Through a robot's hollow forearm motor runs a thin steel tube, 20 mm outside and 18 mm inside, that guards a twisting cable bundle; the tube turns slowly with the forearm, ±185°, while the motor's rotor spins round it at 5080 rpm with only 0.5 mm of air between. The part wanted, 5,000 a year, supports the tube's free end and protects the cables as they bend away. It fixes to the motor's still end cap, 44 mm across, with two M3 threads 38 mm apart; from that cap's face the tube sticks out 5 mm, and the rotor, 25 mm across, ends flush. A socket stands out of the cap's side, from 2 mm behind that face.

The tube must never touch the rotor, so its guide has to be closer than 0.5 mm. The bush's bore is 20.4 to 20.6 mm, which lets the tube move 0.3 mm at most. The rim's bore of 44.2 mm adds 0.1 mm of play on the cap, so at least 0.1 mm of air is left beside the rotor. PA6 grows by about 0.6% as it takes up moisture from the air, which would add up to 0.19 mm to these two plays. So 20.6 and 44.2 mm are upper limits, to be measured on conditioned parts. The bushes must also be conditioned before they are fitted: dry, such a rim is at most 43.9 mm wide and does not slip over the 44 mm cap.

Unfilled PA6 lets the slow steel tube slide without grease and is kind to cable. Moulding gives the curved mouth at no extra work.

A 1.8 mm rim fits over the 44 mm end cap and centres the 3 mm flange, which two M3 screws hold. A recess 27 mm wide and 1 mm deep clears the spinning rotor.

Beyond the tube's end the bore narrows to 17.2 mm, which covers the tube's 18 mm edge even when the tube lies to one side. It then opens in three cones to 24 mm, so the cables leave over a bell mouth. The nose is 26 mm across and ends 10 mm from the cap.

The lip at 17.2 mm overlaps the tube's edge by 0.4 mm. The tube's end can move 0.22 mm, so at least 0.18 mm of overlap is left; a lip of 17.6 mm would overlap by only 0.2 mm, and the steel edge could stand 0.02 mm proud of it. The lip is rounded to 0.3 mm, because a sharp one would chafe the cables. The mould's two cores meet at its narrowest line, where no flash may be left.

The part in OpenSCAD (millimetres):

```openscad
// Sleeve bush. The face of the motor's end cap lies at z = 0, and the nose points toward -z.

$fn = 96;

BUSH_SCREWS = [[0, -19], [0, 19]];  // in the motor's end cap
SHAFT_D = 25;
RESOLVER_D = 44;
SCREW_CLEAR = 3.4;
CABLE_SLEEVE = [20, 1];  // diameter, wall
EDGE = 0.4;

SLEEVE_BORE = CABLE_SLEEVE[0] - 2 * CABLE_SLEEVE[1];
LIP_ROUND = 0.3;  // widens the lip from 16.76 to 17.2
BUSH_T = 3;

NOSE_Z = -10;
LIP_Z = -6;
RIM_Z = 1.8;
eps = 0.01;

// Points (r, z)
throat = [(SLEEVE_BORE + 0.5) / 2, -7.5];
lip = [(SLEEVE_BORE - 1.24) / 2, LIP_Z];
lip_angle = atan2(lip[1] - throat[1], throat[0] - lip[0]);
lip_centre = lip + LIP_ROUND * [1 / tan(lip_angle / 2), -1];
lip_steps = 16;

outside = [
    [26 / 2, NOSE_Z],
    [26.3 / 2, -BUSH_T],
    [47.8 / 2, -BUSH_T],
    [48 / 2, RIM_Z]
];

seats = [
    // resolver
    [(RESOLVER_D + 0.2) / 2 + EDGE, RIM_Z],
    [(RESOLVER_D + 0.2) / 2, RIM_Z - EDGE],
    [(RESOLVER_D + 0.2) / 2, 0],
    // shaft
    [(SHAFT_D + 2) / 2 + EDGE, 0],
    [(SHAFT_D + 2) / 2, -EDGE],
    [(SHAFT_D + 2) / 2, -1],
    // cable sleeve
    [(CABLE_SLEEVE[0] + 0.6) / 2, -1],
    [(CABLE_SLEEVE[0] + 0.4) / 2, LIP_Z]
];

lip_arc = [
    for (k = [0 : lip_steps])
        let (a = 90 + (180 - lip_angle) * k / lip_steps)
            lip_centre + LIP_ROUND * [cos(a), sin(a)]
];

bell_mouth = [
    throat,
    [(SLEEVE_BORE + 3) / 2, -9],
    [(SLEEVE_BORE + 6) / 2, NOSE_Z]
];

module turned() {
    rotate_extrude()
        polygon(concat(outside, seats, lip_arc, bell_mouth));
}

module screws() {
    for (spot = BUSH_SCREWS)
        translate([spot[0], spot[1], -BUSH_T - eps])
            cylinder(d = SCREW_CLEAR, h = BUSH_T + 2 * eps);
}

difference() {
    turned();
    screws();
}
```
